A car door check needs a sprung lever that presses a roller on the edge of a 12 mm thick arm. Measured in mm as x, z from its pivot, the roller's 5.8 mm pin is at (-11.1, 41.5), with a sleeve 20.7 mm long on it that the lever must hold at both ends. The pivot is a 6.8 mm rivet between two cheeks 30 mm apart. Two springs of 2.1 mm wire hook on at (-16.9, 50.2), 30 mm either side of the middle, and pull up to 147 N each toward (-95, -2). The arm runs midway between the springs and sweeps to within 5.4 mm of the pivot's centre from the -x side; a screw's end stands at (18, 4). The lever swings 10.5° toward +x and 2° back. At the door's stop the roller pulls it straight away from the pivot with 3.8 kN. Yearly need: 40,000, for a damp door.

The arm has to pass through the lever, so it is a fork: two sides joined by a heel at x = 13.5, behind the arm's sweep and clear of the screw. One blank of 2.5 mm S355 is pierced, drawn and folded in a progressive die, then zinc-plated.

The sides stand 21 mm apart, 0.3 mm more than the sleeve, which therefore slips in. Each carries 1.9 kN at the stop through about 17 mm² beside the pin hole, or 112 MPa.

Over the sides the fork is 26 mm wide. A collar 1.7 mm high, drawn round each pivot hole, fills the space to the cheeks but for 0.3 mm a side, and centres the lever without washers.

A horn bends outward from the top of each side to reach its spring, with a rounded notch 30 mm from the middle to keep the loop in place. The horns lie within about 13° of the pull, so it loads them mostly edgewise. A 10 mm hole lightens the heel.

The part in FreeCAD (millimetres):

```python
"""Lever."""

import FreeCAD as App
import Part
from FreeCAD import Vector
from math import cos, radians, sin, tan


def polar(origin, length, angle):
    return origin[0] + length * cos(radians(angle)), origin[1] + length * sin(radians(angle))


def frame(origin, angle):
    """Gives the place that lies u along and v across a slanted line."""
    return lambda u, v: polar(polar(origin, u, angle), v, angle + 90)


X, Y, Z = Vector(1, 0, 0), Vector(0, 1, 0), Vector(0, 0, 1)
PIVOT = (0, 0)
SHEET, BEND_R, CORNER_R = 2.5, 2, 1.25
BEND_OUT = BEND_R + SHEET
FORK_WIDTH = 26  # over the lever's sides
PIN_HOLE = 6
PIVOT_HOLE = 7
LEVER_LENGTH, LEVER_ANGLE = 43, 105
DETENT = polar(PIVOT, LEVER_LENGTH, LEVER_ANGLE)
LEVER_R, FOOT_R, CROWN, CROWN_R, THROAT_X, THROAT_R = 6.5, 7, 4.5, 6, 1.9, 8
HEEL_X, HEEL_BOTTOM, HEEL_TOP, PEAK, PEAK_HALF, PEAK_R = 13.5, -FOOT_R, 18, 31, 7.5, 3
HEEL_HOLE, HEEL_HOLE_Z = 10, 13.5  # lightening hole
HUB_HEIGHT = 1.7  # drawn collars centre the lever between the cheeks
HORN_ANGLE, HORN_TOP, HORN_BACK, HORN_FRONT, HORN_TAPER, NECK_R = 45, 11.5, -5.5, 4, 1.5, 3
SPRING_Y, TIP_Y, SEAT_DEPTH = 30, 34, 1.5
bar = frame(PIVOT, LEVER_ANGLE)
horn = frame(DETENT, HORN_ANGLE)


def outline(corners, origin, x_dir, y_dir):
    """A face from corners (x, y) or (x, y, radius)."""
    points = [origin + x_dir * c[0] + y_dir * c[1] for c in corners]
    rounds = []  # start, middle and end of each corner
    for i, corner in enumerate(corners):
        point = points[i]
        if len(corner) == 2:
            rounds.append((point, point, point))
            continue
        radius = corner[2]
        back = (points[i - 1] - point).normalize()
        ahead = (points[(i + 1) % len(points)] - point).normalize()
        angle = back.getAngle(ahead) / 2
        reach = radius / tan(angle)
        middle = point + (back + ahead).normalize() * (radius / sin(angle) - radius)
        rounds.append((point + back * reach, middle, point + ahead * reach))

    edges = []
    for i, (start, middle, end) in enumerate(rounds):
        previous = rounds[i - 1][2]
        if previous.distanceToPoint(start) > 1e-6:
            edges.append(Part.LineSegment(previous, start).toShape())
        if len(corners[i]) == 3:
            edges.append(Part.Arc(start, middle, end).toShape())
    return Part.Face(Part.Wire(edges))


def bend_section(y, v):
    """Corners of a square bend from an upright sheet, whose face on the outside of the bend is at y, into one whose top is at v."""
    return [(y, v - BEND_OUT), (y, v, BEND_OUT), (y + BEND_OUT, v),
            (y + BEND_OUT, v - SHEET), (y + SHEET, v - SHEET, BEND_R), (y + SHEET, v - BEND_OUT)]


def spring_seat(edge, inward):
    """Corners of a round-bottomed vee in an edge, from the tip toward the root."""
    half = SEAT_DEPTH + CORNER_R * tan(radians(22.5))
    return [(edge, SPRING_Y + half, CORNER_R), (edge + inward * half, SPRING_Y, CORNER_R), (edge, SPRING_Y - half, CORNER_R)]


HORN_ROOT = HORN_TOP - BEND_OUT
HORN_CORNERS = [(HORN_FRONT, FORK_WIDTH / 2 + BEND_R), *spring_seat(HORN_FRONT - HORN_TAPER, -1)[::-1],
                (HORN_FRONT - HORN_TAPER, TIP_Y, CORNER_R), (HORN_BACK + HORN_TAPER, TIP_Y, CORNER_R), (HORN_BACK, FORK_WIDTH / 2 + BEND_R)]
SIDE_EDGES = (  # from the heel round to it again; the horn stands between the two runs
    [(HEEL_X - BEND_OUT, HEEL_TOP), (THROAT_X, HEEL_TOP, THROAT_R), (*bar(LEVER_LENGTH + CROWN, -LEVER_R), CROWN_R),
     (*horn(HORN_FRONT, HORN_ROOT - 2), NECK_R), horn(HORN_FRONT, HORN_ROOT)],
    [horn(HORN_BACK, HORN_ROOT), (*horn(HORN_BACK, HORN_ROOT - 4), NECK_R),
     (-FOOT_R / tan(radians(LEVER_ANGLE / 2)), HEEL_BOTTOM, FOOT_R), (HEEL_X - BEND_OUT, HEEL_BOTTOM)],
)
PEAK_CORNERS = [(PEAK_HALF, HEEL_TOP, CORNER_R), (0, PEAK, PEAK_R), (-PEAK_HALF, HEEL_TOP, CORNER_R)]

half = FORK_WIDTH / 2
flat = half - BEND_OUT

# Side, with a collar round the pivot
side = outline(SIDE_EDGES[0] + SIDE_EDGES[1], Y * half, X, Z).extrude(Y * -SHEET)
collar = Part.makeCylinder((PIVOT_HOLE + SHEET) / 2, HUB_HEIGHT, Y * half, Y)
pivot_hole = Part.makeCylinder(PIVOT_HOLE / 2, 2 * SHEET, Y * (half - SHEET), Y)
pin_hole = Part.makeCylinder(PIN_HOLE / 2, SHEET, Vector(DETENT[0], half - SHEET, DETENT[1]), Y)
lever = side.fuse(collar).cut(pivot_hole).cut(pin_hole)

# Spring horn
detent = Vector(DETENT[0], 0, DETENT[1])
along = Vector(cos(radians(HORN_ANGLE)), 0, sin(radians(HORN_ANGLE)))
across = Vector(-sin(radians(HORN_ANGLE)), 0, cos(radians(HORN_ANGLE)))
horn_bend = outline(bend_section(half - SHEET, HORN_TOP), detent + along * HORN_BACK, Y, across).extrude(along * (HORN_FRONT - HORN_BACK))
horn_blade = outline(HORN_CORNERS, detent + across * HORN_TOP, along, Y).extrude(across * -SHEET)
lever = lever.fuse(horn_bend).fuse(horn_blade)
mirrored = lever.mirror(Vector(0, 0, 0), Y)

# Heel: the web of a U with its two bends
web = outline(
    [(-BEND_OUT, -half), (0, -half, BEND_OUT), (0, half, BEND_OUT), (-BEND_OUT, half),
     (-BEND_OUT, half - SHEET), (-SHEET, half - SHEET, BEND_R), (-SHEET, SHEET - half, BEND_R), (-BEND_OUT, SHEET - half)],
    Vector(HEEL_X, 0, HEEL_BOTTOM), X, Y,
).extrude(Z * (HEEL_TOP - HEEL_BOTTOM))
peak = outline(
    [(flat, 0), (flat, HEEL_TOP), *PEAK_CORNERS, (-flat, HEEL_TOP), (-flat, 0)],
    X * HEEL_X, Y, Z,
).extrude(X * -SHEET)
heel_hole = Part.makeCylinder(HEEL_HOLE / 2, SHEET, Vector(HEEL_X - SHEET, 0, HEEL_HOLE_Z), X)
heel = web.fuse(peak).cut(heel_hole)

result = lever.multiFuse([mirrored, heel]).removeSplitter()
Part.show(result)
```
